We need the pipe that forms one half of a 90° vacuum elbow; 2,000 a year. Take the crossing of the two port axes as the datum.

- **Flange end:** the pipe enters a round socket 102.0 mm across and 5.5 mm deep, and bottoms on a floor 126.5 mm from the datum, square to the axis. The opening in that floor is 98.6 mm, and the bore must run on from it without a step. The pipe needs 0.2 mm of clearance all round in the socket, whose floor corner has a 0.2 mm radius.
- **Corner end:** it meets the second half, of equal section, whose axis stands at 90°. The joint must close edge to edge and be fused through.

It sees vacuum inside with 1 bar outside, where we want a margin of 3 against collapse, and at times 2.1 bar gauge inside. It is baked at 150 °C and carries air, nitrogen and argon.

The socket and its opening settle the section. With 0.2 mm of clearance all round, the outside is 101.6 mm; a flush bore of 98.6 mm leaves a 1.5 mm wall. In 304L, a long round tube of this size buckles at 2 × 193,000/0.91 × (1.5/100.1)³ = 1.4 MPa, 14 times the load. At 2.1 bar inside, the plain wall sees 7 MPa and the mitre about eight times that, 58 MPa, against a yield of about 170 MPa.

Two equal pipes at 90° close on the plane that halves the angle, so the corner end is cut at 45° through the datum. The leg is then 126.5 mm long on its axis, 75.7 mm on the short side and 177.3 mm on the long side. One piece serves both halves.

I roll it from laser-cut 1.5 mm sheet and weld the seam flush. The mitre is milled after rolling, with the square end as the stop, so that the joint closes without filler.

The model, in FreeCAD:

```python
"""Tube leg. The mitre passes through the origin; the square end is up, the short side toward +x."""

import FreeCAD as App
import Part
from FreeCAD import Vector

AXIS_TO_FACE = 133
MITRE = 45
TUBE_D = 101.6  # 4 inch; not a stock tube here, so it is rolled from sheet and its seam welded flush
WALL = 1.5
BORE = TUBE_D - 2 * WALL
FLANGE_T = 12
SOCKET_DEPTH = 5.5
LEG_LENGTH = AXIS_TO_FACE - FLANGE_T + SOCKET_DEPTH  # on the tube's axis

base = Vector(0, 0, -TUBE_D)
leg = Part.makeCylinder(TUBE_D / 2, LEG_LENGTH + TUBE_D, base)
leg = leg.cut(Part.makeCylinder(BORE / 2, LEG_LENGTH + TUBE_D, base))

# Everything below the mitre plane
size = 4 * TUBE_D
waste = Part.makeBox(size, size, size, Vector(-size / 2, -size / 2, -size))
waste.rotate(Vector(0, 0, 0), Vector(0, 1, 0), -MITRE)
leg = leg.cut(waste)

result = leg
Part.show(result)
```
